- Needed: a distance piece between two taper roller bearings on a robot's elbow shaft, which also gives two rotary seals a surface to run on.
- Shaft: 70 mm.
- Datum: the face of the first bearing's inner ring. The second bearing's inner ring begins 51.75 mm from it.
- First seal: for an 80 mm shaft, 15 to 25 mm from the datum. It is already in its cap when this part is slid in, datum end first.
- Second seal: for a 90 mm shaft, 39 to 51 mm from the datum.
- The part turns with the shaft, slowly and to and fro. Grease inside, a damp hall outside.
- It carries the bearing preload, at most the pull of three M8 screws, about 90 kN.
- 300 a year.

One sleeve does both jobs: its length sets the bearings apart, and its outside carries both seals. It is turned from hollow C45 bar, which leaves little to bore out, and the two seal tracks are ground to spare the lips.

The first 30 mm is 80 mm in diameter and the rest 90 mm. The step lies between the seals, 5 mm past one and 9 mm before the other. The smaller end leads, so it enters its fitted seal without the larger track having to pass through.

The bore is 70.2 mm: it slides over the shaft, and the end faces do the work. At the thinner end the wall is 4.9 mm. Inside its 0.5 mm chamfers that face has about 920 mm², so 90 kN presses it with 98 MPa, which C45 bears.

The model, in build123d:

```python
"""Elbow sleeve."""

import math
from collections import namedtuple
from build123d import *

LOOSE = 0.2
Taper = namedtuple("Taper", "bore outer width cone cup roller angle lean apex")
ELBOW_BEARING = Taper(70, 125, 26.25, 24, 21, 12.9, 16, 14.1, -180)  # ISO 355, 30214
ELBOW_HUB = 102
ELBOW_SPACER = 28
LINK_RIB = (232, 258)
ELBOW_CUP = ELBOW_HUB + ELBOW_SPACER + ELBOW_BEARING.width
LINK_CONES = (LINK_RIB[0] - ELBOW_BEARING.width, LINK_RIB[1] + ELBOW_BEARING.width)
CONE_SETBACK = ELBOW_BEARING.width - ELBOW_BEARING.cone
AXES = {"X": ((0, 1, 0), (0, 0, 1), (1, 0, 0)), "Y": ((1, 0, 0), (0, 0, 1), (0, 1, 0)), "Z": ((1, 0, 0), (0, 1, 0), (0, 0, 1))}


def point(axis, at, level):
    u, v, w = map(Vector, AXES[axis[-1]])
    return u * at[0] + v * at[1] + w * level


def outline(axis, corners, level=0):
    """A closed outline through corners (u, v) or (u, v, radius)."""
    points, turns, edges = [point(axis, corner, level) for corner in corners], [], []
    for k, corner in enumerate(corners):
        here, radius = points[k], corner[2] if len(corner) > 2 else 0
        back, ahead = (points[k - 1] - here).normalized(), (points[(k + 1) % len(points)] - here).normalized()
        half = math.radians(back.get_angle(ahead)) / 2
        leg = radius / math.tan(half)
        turns.append((here + back * leg, here + (back + ahead).normalized() * (radius / math.sin(half) - radius), here + ahead * leg) if radius else (here,))
    for turn, following in zip(turns, turns[1:] + turns[:1]):
        if len(turn) == 3:
            edges.append(Edge.make_three_point_arc(*turn))
        if (turn[-1] - following[0]).length > 1e-6:
            edges.append(Edge.make_line(turn[-1], following[0]))
    return Wire(edges)


FEATURES = []


def feature(kind, **sizes):
    FEATURES.append({"kind": kind, **sizes})


def stepped(start, steps, lead, outward):
    """The corners (radius, z) of steps (diameter, end), with each edge that stands out chamfered."""
    corners = []
    for k, (diameter, end) in enumerate(steps):
        radius = diameter / 2
        for z, other, inward in ((start, k - 1, 1), (end, k + 1, -1)):
            proud = outward * (diameter - steps[other][0]) / 2 if 0 <= other < len(steps) else math.inf
            edge = [(radius - outward * lead, z), (radius, z + inward * lead)] if (outward > 0 or diameter > 20) and proud > lead else [(radius, z)]
            corners += edge[::inward]
        start = end
    return corners


def turned(start, outside, inside=None, lead=0.5, nose=0):
    """A turned body along z from start: outside and inside are steps (diameter, end); diameter 0 is solid; nose rounds the first edge."""
    inside = inside or [(0, outside[-1][1])]
    skin = stepped(start, outside, lead, 1)
    if nose:
        skin[:2] = [(outside[0][0] / 2, start, nose)]
    revolve(Face(outline("Y", skin + stepped(start, inside, lead, -1)[::-1])), Axis.Z)
    feature("turned", start=start, outside=outside, inside=inside, lead=lead, nose=nose)


length = LINK_CONES[0] - ELBOW_CUP + CONE_SETBACK
with BuildPart() as sleeve:
    turned(0, [(80, 30), (90, length)], [(ELBOW_BEARING.bore + LOOSE, length)])

result = sleeve.part
```
